The release cock of a steam autoclave lets air and steam into a hose. Its body screws into a G1/4 socket. Heights are from the socket's mouth.

- **Socket:** thread 10 mm deep; a flat PTFE ring, 9.5 × 5.2 mm, lies at −11 mm and must be pressed by the body's tip.
- **Spindle:** its 90° cone shuts a 4 mm opening at 11.5 mm. Its M8 × 1 thread runs from 17 to 25.5 mm. Above is a 9.9 mm collar with an O-ring 10.5 mm outside, at 29.3 mm when shut; it rises 2 mm and needs 0.25 mm of squeeze.
- **Gland:** M14 × 1 internal thread, from 27.5 to 31.9 mm; its inner face, at 33.5 mm, stops the collar.
- **Hose nozzle:** axis at 16 mm, spigot 7.9 mm across and 2.3 mm long, bore 5 mm.
- **Knob:** covers everything above 26.5 mm, with 21.4 mm inside.

Steam works at 140 °C and 2.7 bar, and the body must stand the vessel's rated 4.1 bar; the knob gets 0.6 N m. It is in plain view and wiped. 2,000 a year.

Seat, thread and O-ring bore must share one axis, or the cone leaks. The body is turned from 316L bar, which stands the steam, and polished because it is seen and wiped.

The tip is 14.5 mm below the body's shoulder. It presses the PTFE ring while the shoulder is still 3.5 mm above the socket, so only the ring seals. A hexagon 17 mm across flats tightens it.

The 4 mm inlet ends in a sharp seat. The bore then widens to 7 mm, so steam can pass round the spindle to the side port. The M8 thread follows, and last a smooth 10 mm bore that squeezes the O-ring by 0.25 mm. It is 7.5 mm long, so the ring stays on smooth metal through its 2 mm rise. A bevel at the top lets the ring in.

Four flats, 14 mm apart, are milled on the 16 mm neck. One holds the nozzle's seat, 8 mm across and 2.5 mm deep: 0.05 mm all round for silver solder.

CAD program (FreeCAD, mm):

```python
"""Cock body. Heights count from its shoulder, 3.5 mm above the socket's mouth."""

from math import cos, radians, sin, tan

import FreeCAD as App
import Part
from FreeCAD import Vector

POINT = tan(radians(31))  # a drill's point: height over radius
G14 = 13.16
G14_RELIEF = 11.3
STUD_L, RELIEF_L = 11.5, 2.2
STUD = [(G14_RELIEF, -STUD_L), (G14, 0.9 - STUD_L), (G14, -RELIEF_L), (G14_RELIEF, -RELIEF_L), (G14_RELIEF, 0)]
HEX_AF, HEX_D = 17, 19.6
NOSE_L = 14.5
NOSE = [(G14_RELIEF, -NOSE_L), *STUD]
COCK_COLLAR = 5
COCK_SQUARE = 23
COCK_TOP = 30
COCK_AF = 14
COCK_INLET = 4
COCK_SEAT = 8
COCK_PORT = 12.5
COCK_THREAD = (13.5, 22)
COCK_BORE = 10
GLAND_THREAD = (24.5, 28)
COCK_MOUTH = [(COCK_BORE, COCK_THREAD[1]), (COCK_BORE, COCK_TOP - 0.5), (COCK_BORE + 0.6, COCK_TOP)]
COCK = [*NOSE, (HEX_AF, 0), (HEX_D, 0.8), (HEX_D, COCK_COLLAR - 0.8), (HEX_AF, COCK_COLLAR), (16, COCK_COLLAR), (16, COCK_SQUARE), (12.6, COCK_SQUARE),
        (12.6, GLAND_THREAD[0]), (14, GLAND_THREAD[0]), (14, GLAND_THREAD[1] - 0.7), (12.6, GLAND_THREAD[1]), (12.6, COCK_TOP)]
SPIGOT_D = 8
SPIGOT_L = 2.5
NOZZLE_BORE = 5


def revolved(profile):
    points = [Vector(0, 0, profile[0][1]), *[Vector(0, d / 2, z) for d, z in profile], Vector(0, 0, profile[-1][1])]
    face = Part.Face(Part.makePolygon(points + points[:1]))
    return face.revolve(Vector(0, 0, 0), Vector(0, 0, 1), 360)


def hexagon(af, z0, z1):
    r = af / 2 / cos(radians(30))
    points = [Vector(r * cos(radians(a)), r * sin(radians(a)), z0) for a in range(0, 360, 60)]
    return Part.Face(Part.makePolygon(points + points[:1])).extrude(Vector(0, 0, z1 - z0))


low, high = COCK_THREAD
body = revolved(COCK)
body = body.cut(Part.makeCylinder(15, COCK_COLLAR).cut(hexagon(HEX_AF, 0, COCK_COLLAR)))

slab = Part.makeBox(5, 16, COCK_SQUARE - COCK_COLLAR, Vector(COCK_AF / 2, -8, COCK_COLLAR))
for angle in (0, 90, 180, 270):
    body = body.cut(slab.rotated(Vector(0, 0, 0), Vector(0, 0, 1), angle))

body = body.cut(revolved([(COCK_INLET, -NOSE_L), (COCK_INLET, COCK_SEAT), (7, COCK_SEAT + (7 - COCK_INLET) / 2 * POINT), (7, low), (8, low), (8, high), *COCK_MOUTH]))

port = revolved([(NOZZLE_BORE, 0), (NOZZLE_BORE, COCK_AF / 2 - SPIGOT_L - (SPIGOT_D - NOZZLE_BORE) / 2 * POINT), (SPIGOT_D, COCK_AF / 2 - SPIGOT_L), (SPIGOT_D, COCK_AF)])
port.Placement = App.Placement(Vector(0, 0, COCK_PORT), App.Rotation(Vector(1, 1, 1), 120))  # z to x, y to z
body = body.cut(port)

result = body.removeSplitter()
Part.show(result)
```
